- Fills a gap between battery cells in a steel tray, so that the cells can't shift, and keeps them off the battery's connector.
- Datum: inner face of the tray's end wall, the tray's centre line and its floor.
- The gap is 114 mm wide, centred 99 mm to one side, and 102 mm deep from the end wall. Cells of 275 mm height stand on both sides and behind. Along the row they are 198 mm long, one on one side of the gap and two on the other, between tray walls 717 mm apart.
- The connector comes through the end wall at the gap's middle, 227 mm above the floor. Its body is 60 mm wide and 40 high and reaches 38 mm in. Two heavy cables drop to it from above.
- Cells weigh 16.5 kg each and push when the cart brakes.
- Acid splashes. One per cart, 60 a year.

The gap needs three walls and an open top; the end wall closes the fourth side. That is a U of sheet standing on end, with two bends and no seams of its own.

It is 113 mm wide, so it slips in with half a millimetre on each side. By itself it doesn't hold the cells tight: with the row's three cells it takes 707 mm of the tray's 717, so about 5 mm of play stays on each side of it, and the cells can shift that far when the cart brakes. A well wide enough to take up that play would push the outer cells onto the 4 mm bends at the tray's floor. So the tray's designer is asked for a packing sheet of polypropylene on each side wall, 4 mm thick, 270 mm high and 690 mm long, with its lower edge above the bend. That leaves 717 - 8 - 707 = 2 mm, about 1 mm on each side of the well, which is filled with thin strips of the same plastic, picked to suit as the last cells go in. Without this packing the well doesn't hold the cells. Its legs are 101 mm long and reach the end wall, where they can be welded. It is as high as the cells, 275 mm, and so backs them over their full height.

In 3.04 mm sheet the inside is 107 mm wide. That leaves about 23 mm on each side of the connector and 60 mm behind it, room for the cables to come down and turn in.

S235 is enough for the light push of the cells. It is powder coated together with the tray after welding, since bare steel wouldn't last beside the acid.

CAD program (CadQuery, mm):

```python
"""Tray well. Fills the gap in the last row of cells and houses the connector.

Drawn lying on its back: the height runs along x, with the origin at its middle; the back's outer face lies on z = 0, and the legs rise along z to the tray's end wall at z = 101.
"""

import cadquery as cq

SHEET = 3.04
CELL = (101, 198, 275)
CELL_ROWS = 3
CELL_COLUMNS = 7
TRAY_R = 4
WELL_W = CELL_COLUMNS * CELL[0] - CELL_ROWS * CELL[1]  # the room that the last three cells leave takes the connector

inside = (
    cq.Workplane("XY", origin=(0, 0, SHEET))
    .box(CELL[2], WELL_W - 2 * SHEET, CELL[0] - SHEET, centered=(True, True, False))
    .edges("|X and <Z")
    .fillet(TRAY_R)
)

well = (
    cq.Workplane("XY")
    .box(CELL[2], WELL_W, CELL[0], centered=(True, True, False))
    .edges("|X and <Z")
    .fillet(TRAY_R + SHEET)
    .cut(inside)
)

result = well
```
